An air cylinder draws finished connectors off a track by a small shuttle. This part ties the cylinder and the shuttle's rail together on one support. Measure lengths from the support's front edge and heights from its top, which is 25 mm wide.

The support has M5 threads at 29 and 89, on the centreline. The 9 mm wide miniature rail lies at height 10, from 9 to 109, with M3 screws at 19, 59 and 99. The cylinder's front face stands at 132, with its 6 mm rod at height 28. Its four M4 threads are 7.5 either side of the rod, at heights 19 and 40, and their screws enter from the shuttle's side. The shuttle's rod nut comes as far as 111. The cylinder pushes with 100 N. Ten a year, indoors.

Rod and rail must stay parallel, so one milled piece carries both: an L of aluminium 6061, 132 mm long and 25 mm wide like its support. Two set-ups cut it from a block, and the holes in the upright are drilled in a jig.

The floor is 10 mm thick, which puts the rail at its height and gives its M3 screws a full thread. The two M5 screws lie under the rail, so they are countersunk.

The upright is 12 mm thick. 100 N acting 18 mm above the floor gives 1.8 N m, or 3 MPa at its root, and bends the upright by about 0.001 mm at the rod, so strength and stiffness are ample. Its inner face is at 120. Screw heads 4 mm high then leave 5 mm to the rod nut at the end of its travel. The inner corner has a 4.5 mm radius for the cutter, and the lower screw heads clear it by 1 mm. A 10 mm hole passes the rod.

CAD program (CadQuery, mm):

```python
"""Slide base. The support's front edge is at x = 73, its top at z = 150 and its centreline at y = 0."""

import cadquery as cq

BOTH = (-1, 1)
CLEAR = {3: 3.4, 4: 4.5, 5: 5.5, 6: 6.6, 8: 9, 10: 11}
SUNK_HEAD = 2.24  # ISO 10642, in diameters
SUPPORT_T = 25
UNLOAD_TOP = 150
SLIDE_X, SLIDE_T, SLIDE_BOLTS, MINI_RAIL_X, MINI_RAIL_BOLTS = (73, 193, 205), 10, (102, 162), 132, (-40, 0, 40)
ROD_Z = 178
CYLINDER_BOLTS = (7.5, 12)

CYLINDER_BOLT_PLACES = [(s * CYLINDER_BOLTS[0], ROD_Z + CYLINDER_BOLTS[1]) for s in BOTH] + [(s * CYLINDER_BOLTS[0], ROD_Z - CYLINDER_BOLTS[1] + 3) for s in BOTH]

start, face, end = SLIDE_X
top = UNLOAD_TOP + SLIDE_T

base = (
    cq.Workplane("XZ")
    .moveTo(start, UNLOAD_TOP)
    .lineTo(end, UNLOAD_TOP)
    .lineTo(end, ROD_Z + 18)
    .lineTo(face, ROD_Z + 18)
    .lineTo(face, top + 4.5)
    .tangentArcPoint((face - 4.5, top), relative=False)
    .lineTo(start, top)
    .close()
    .extrude(SUPPORT_T / 2, both=True)
)
base = (
    base.copyWorkplane(cq.Workplane("XY", origin=(0, 0, top)))
    .pushPoints([(x, 0) for x in SLIDE_BOLTS])
    .cskHole(CLEAR[5], SUNK_HEAD * 5, 90)
    .pushPoints([(MINI_RAIL_X + x, 0) for x in MINI_RAIL_BOLTS])
    .hole(3)
)
base = (
    base.copyWorkplane(cq.Workplane("YZ", origin=(end, 0, 0)))
    .pushPoints([(0, ROD_Z)])
    .hole(10, end - face)
    .pushPoints(CYLINDER_BOLT_PLACES)
    .hole(CLEAR[4], end - face)
)

result = base
```
